This is the front plate of a toy gear motor. It closes the housing, guides the output and is how the motor is mounted. Take the plate's rear face, on the shaft axis, as datum.

The housing behind is a 23.6 mm square cup with 8.5 mm corner radii. At 135° and 315° it has slots 3.6 mm wide and 8 mm deep that reach out to radius 11.85; in the outer wall of each slot a ledge faces backwards, 5.5 mm from the datum. The output hub passes through the plate, turns at up to 400 rpm and tapers from 7.4 mm in diameter at the rear to 7.2 mm at its front end.

Customers fix the motor to a beam with two snap pins, 8 mm to either side of the shaft, and want to do so with the motor upright or on its side. The pins suit 4.9 mm holes, 7.8 mm long, with 6.2 x 0.8 mm recesses. Stall torque is 0.11 N m. Closing it should take one push. Yearly need: 50,000.

Two pins share the stall torque: 0.11 N m / 16 mm = 6.9 N each, which is light work for ABS. The plate is 7.8 mm thick because the pins' lips have to reach the recess on its far side. Four holes around the shaft, each 8 mm out, allow both mounting positions.

The hub runs in a plain bore of 7.6 mm at mid-thickness, opening to 7.7 mm at both faces. That leaves 0.15 to 0.25 mm all round.

Two hooks behind the plate close the housing in one push. Each leg is about 1 mm thick and 5.6 mm long and has to bend 0.4 mm to pass the slot. Its strain is 1.5 × 1 × 0.4 / 5.6² = 2 %, which ABS stands for one assembly.

Flutes run down the plate's corners to the back of each hook, so the injection mould forms the undercuts without side cores. Between the pin holes, four pockets from behind thin the plate and leave a 1.5 mm front skin.

The part in FreeCAD (millimetres):

```python
"""Motor nose. The output's bearing, with four pin holes round it, four cored pockets, and two clips behind.
The origin lies on the shaft axis at mid-thickness: the rear face, the brief's datum, is z = -3.9, and the front faces +Z."""

import math
import FreeCAD as App
import Part
from FreeCAD import Vector

M = 8.0                         # one module: the hole pitch
WIDE = 7.4
THICK = 7.8
HOLE = 4.9                      # kit pin hole
RECESS, RECESS_DEEP = 6.2, 0.8  # at both mouths, for a pin's collar or lip
DRAFT = 0.6
MOTOR_WIDE = 23.6
MOTOR_CORNER = 8.5
CLIP_ANGLES, CLIP_R, CLIP_WIDE, CLIP_LONG = (135, 315), 11.7, 3.2, 5.6   # the nose clips into the case
SLOPE = math.tan(math.radians(DRAFT))


def polar(r, degrees):
    return r * math.cos(math.radians(degrees)), r * math.sin(math.radians(degrees))


def turned(*points):
    """A solid of revolution about Z from (radius, z) points."""
    corners = [Vector(r, 0, z) for r, z in points]
    profile = Part.Face(Part.makePolygon(corners + corners[:1]))
    return profile.revolve(Vector(0, 0, 0), Vector(0, 0, 1), 360)


def pin_hole(thick=THICK, d=HOLE):
    """A pin hole along Z with its two recesses, drafted from the middle."""
    top, step = thick / 2, thick / 2 - RECESS_DEEP
    half = [(d / 2 + step * SLOPE, step), (RECESS / 2 - RECESS_DEEP * SLOPE, step), (RECESS / 2, top), (0, top)]
    return turned(*[(r, -z) for r, z in half[::-1]], (d / 2, 0), *half)


MOTOR_HOLES = [polar(M, a) for a in (0, 90, 180, 270)]


def motor_outline(z):
    """The plate's section at z, which matches the housing's; drafted from z = 0."""
    inset = abs(z) * SLOPE
    side, radius = MOTOR_WIDE / 2 - inset, MOTOR_CORNER - inset
    c = side - radius
    x, y = polar(radius, 45)
    line = Part.LineSegment(Vector(side, -c, z), Vector(side, c, z)).toShape()
    arc = Part.Arc(Vector(side, c, z), Vector(c + x, c + y, z), Vector(c, side, z)).toShape()
    return Part.Wire([edge.rotated(Vector(0, 0, 0), Vector(0, 0, 1), angle)
                      for angle in (0, 90, 180, 270) for edge in (line, arc)])


def clip_ways(z, inner, outer, wide, deep):
    """A drafted channel at each clip, between two radii, from z down."""
    sections = []
    for depth in (0, deep):
        inset = depth * SLOPE
        r1, r2, w, h = inner + inset, outer - inset, wide / 2 - inset, z - depth
        sections.append(Part.makePolygon([Vector(r1, -w, h), Vector(r2, -w, h), Vector(r2, w, h),
                                          Vector(r1, w, h), Vector(r1, -w, h)]))
    way = Part.makeLoft(sections, True, True)
    return Part.makeCompound([way.rotated(Vector(0, 0, 0), Vector(0, 0, 1), angle) for angle in CLIP_ANGLES])


def nose_flutes():
    """The mould reaches the back of each barb along these."""
    return clip_ways(THICK / 2, CLIP_R - 0.14, CLIP_R + 3, CLIP_WIDE + 0.5, THICK + CLIP_LONG)


back, barb = -THICK / 2, -THICK / 2 - CLIP_LONG
clips = clip_ways(back, CLIP_R - 1.0, CLIP_R + 0.7, CLIP_WIDE, CLIP_LONG + 2)
clips = clips.common(turned((0, back), (CLIP_R + 0.55, back), (CLIP_R + 0.55, barb - 0.5), (CLIP_R, barb - 2), (0, barb - 2)))

nose = Part.makeLoft([motor_outline(z) for z in (-THICK / 2, 0, THICK / 2)], True, True)
nose = nose.fuse(clips).removeSplitter()
nose = nose.cut(nose_flutes())
nose = nose.cut(turned((0, -THICK / 2), (WIDE / 2 + 0.15, -THICK / 2), (WIDE / 2 + 0.1, 0), (WIDE / 2 + 0.15, THICK / 2), (0, THICK / 2)))
for x, y in MOTOR_HOLES:
    nose = nose.cut(pin_hole().translated(Vector(x, y, 0)))
pocket_deep = THICK / 2 + 2.4
for angle in (45, 135, 225, 315):
    x, y = polar(M + 0.4, angle)
    nose = nose.cut(Part.makeCone(2.1, 2.1 - pocket_deep * SLOPE, pocket_deep, Vector(x, y, -THICK / 2)))

result = nose
Part.show(result)
```
